Two balancing springs side by side help the shoulder, and both end at this part on the robot's iron body. The datum is the machined face of a boss on the body, which has a 30 mm bore, 49 long and open into the hollow body behind.

Outward from that face, the gas spring's eye is centred at 16 mm and the coil spring's at 78. Both eyes are 16 wide with self-lubricating 20 mm bores, and they nod by up to 16 degrees as the arm moves. The gas spring pulls toward the arm with 7 kN. The coil pushes the other way with up to 1.9 kN, and during service it may act alone.

A separate sleeve will keep the eyes apart. The outer eye must be removable without disturbing the fixing in the body. Make 30 a year.

Since both eyes hang on one side of the boss, this is a cantilever. The hard case is the coil alone, because the gas spring's pull works against it. At the step where the 20 mm part begins, 7.8 mm out, the moment is 1.9 × 70.2 = 133 N·m. On 19.96 mm that makes about 170 MPa, which 42CrMo4 carries easily.

The root is 30 mm with 0.045 of interference, pressed 34 mm deep with retaining compound, so nothing is needed behind the boss. A 42 mm collar stops it at the face. Its 7.8 mm height also sets the first eye's place with 0.2 to spare.

The pin ends 86.2 mm out, 0.2 beyond the second eye. An M8 thread in its end takes whatever keeps the eyes on, so they come off while the root stays put. All of it is turned from bar.

The part in build123d (millimetres):

```python
"""Anchor pin."""

from build123d import *

PITCH = {3: 0.5, 4: 0.7, 5: 0.8, 6: 1, 8: 1.25, 10: 1.5, 12: 1.75, 16: 2}
TAP_DRILL = {3: 2.5, 4: 3.3, 5: 4.2, 6: 5, 8: 6.8, 10: 8.5, 12: 10.2, 16: 14}
LEAD_IN = 0.5
SLIP = 0.04
DRIVE_FIT = 0.045
ANCHOR_D = 30
ANCHOR_FACE = 104
CLEVIS_Y = -120
SPRING_Y = -182
EYE_PIN = 20
EYE_WIDTH = 16
HIGH = (Align.CENTER, Align.CENTER, Align.MAX)


def section(*corners):
    """Half the section of a round piece from corners (diameter, z); a third number chamfers the corner, or rounds it if negative."""
    points = [Vector(c[0] / 2, 0, c[1]) for c in corners]
    outline, rounds = [], []
    for k, (point, corner) in enumerate(zip(points, corners)):
        size = corner[2] if len(corner) > 2 else 0
        if size > 0:
            outline += [point + (other - point).normalized() * size for other in (points[k - 1], points[(k + 1) % len(points)])]
        else:
            outline.append(point)
            rounds += [(point, -size)] * (size < 0)
    face = Face(Wire.make_polygon(outline))
    for point, radius in rounds:
        face = face.fillet_2d(radius, [face.vertices().sort_by_distance(point)[0]])
    return face


def bore(d, depth):
    Cylinder(d / 2, depth, align=HIGH, mode=Mode.SUBTRACT)


def tapped(m, depth):
    """A blind thread, with the tap drill three pitches deeper."""
    bore(m, depth)
    bore(TAP_DRILL[m], depth + 3 * PITCH[m])


ANCHOR_COLLAR = -CLEVIS_Y - EYE_WIDTH / 2 - 0.2 - ANCHOR_FACE
ANCHOR_END = -SPRING_Y + EYE_WIDTH / 2 + 0.2 - ANCHOR_FACE

d = EYE_PIN - SLIP
with BuildPart() as pin:
    revolve(section((0, -34), (ANCHOR_D + DRIVE_FIT, -34, 1), (ANCHOR_D + DRIVE_FIT, 0), (42, 0), (42, ANCHOR_COLLAR, LEAD_IN), (d, ANCHOR_COLLAR), (d, ANCHOR_END, LEAD_IN), (0, ANCHOR_END)), Axis.Z)
    with Locations((0, 0, ANCHOR_END)):
        tapped(8, 18)

result = pin.part
```
